- Purpose: make the last joint of a robot thumb curl along with the joint before it, by pushing on the end segment.
- Datum: the axis of the driving pin, with z toward the driven pin. Both are 2 mm hardened pins, parallel and 27.5 mm apart.
- Two 2.97 mm pins cross the link's plane and shift as the thumb bends. One goes from (2.2, 3.5) with the thumb open to (4.0, 1.2) closed. The other goes from (-5.0, 5.4) to (-3.2, 2.7).
- At the driven end it works in a slot 3 mm wide, which a spring hook of 0.8 mm wire shares.
- Load: up to 85 N of push, from the grip at stall and the opening spring.
- It swings on both pins at every grip, greased, in dry rooms.
- Needed: 1,000 a year.

Two crossing pins leave a narrow, shifting gap beside the driving end, and the link has to pass through it. A straight bar would strike one of them, so I crank the outline. A hollow of 1.85 mm radius takes the first pin when the thumb is open, and one of 1.9 mm takes the other when it is closed. Each leaves 0.2 to 0.3 mm.

Between the hollows the neck is 1.8 mm wide. In 1.52 mm sheet, 85 N gives 31 MPa of compression. The neck's middle lies 0.5 mm off the line between the pins, which adds about 55 MPa of bending. The sum is under half the yield of stainless 304, so harder strip isn't needed. Further on, the link widens to 2.6 mm.

The thickness also leaves the spring hook its place in the slot. The outline is cut by laser, and both holes are drilled and reamed to 2.03 mm in one jig, since their distance sets how far the tip curls.

CAD program (CadQuery, mm):

```python
"""Thumb link. Runs from the driving pin to the end segment, cranked between the two pins that cross its plane."""

import math
import cadquery as cq

THUMB_KINK = 12.5
THUMB_MIDDLE_JOINT = (0, 56)
THUMB_END_JOINT = (0, 25.5)
THUMB_NOSE_PIN = (-2.5, 52.7)
THUMB_LUG = (5.4, -2)
LINK_PIN = 2
FREE_FIT = 0.03
LINK_SHEET = 1.52


def turned(p, angle, about=(0, 0)):
    """p of a link that is bent by angle and has its pivot at about."""
    c, s = math.cos(math.radians(angle)), math.sin(math.radians(angle))
    return about[0] + p[0] * c - p[1] * s, about[1] + p[0] * s + p[1] * c


def heading(a, b):
    return math.degrees(math.atan2(b[1] - a[1], b[0] - a[0]))


THUMB_LINK = math.dist(THUMB_NOSE_PIN, turned(turned(THUMB_LUG, 0, THUMB_END_JOINT), THUMB_KINK, THUMB_MIDDLE_JOINT))


def belt(circles):
    """The outline of arcs and tangents that run anticlockwise round circles (x, y, r); r < 0 is a hollow."""
    following = circles[1:] + circles[:1]
    normals = [heading(a, b) - math.degrees(math.acos((a[2] - b[2]) / math.dist(a[:2], b[:2])))
               for a, b in zip(circles, following)]
    outline = cq.Workplane("XZ").moveTo(*turned((circles[0][2], 0), normals[-1], circles[0]))
    for a, b, enter, leave in zip(circles, following, normals[-1:] + normals, normals):
        sweep = (leave - enter) % 360 - (360 if a[2] < 0 else 0)
        outline = (
            outline
            .threePointArc(turned((a[2], 0), enter + sweep / 2, a), turned((a[2], 0), leave, a))
            .lineTo(*turned((b[2], 0), leave, b))
        )
    return outline.close()


def flat_link(profile, sheet, holes, d):
    return belt(profile).pushPoints(holes).circle(d / 2).extrude(sheet / 2, both=True)


profile = [(0, 0, 2.1), (2.2, 3.6, -1.85), (3, THUMB_LINK - 4.5, -2), (0, THUMB_LINK, 2.1),
           (-3.6, THUMB_LINK - 4.5, -2), (-3.3, 2.9, -1.9)]

result = flat_link(profile, LINK_SHEET, [(0, z) for z in (0, THUMB_LINK)], LINK_PIN + FREE_FIT)
```
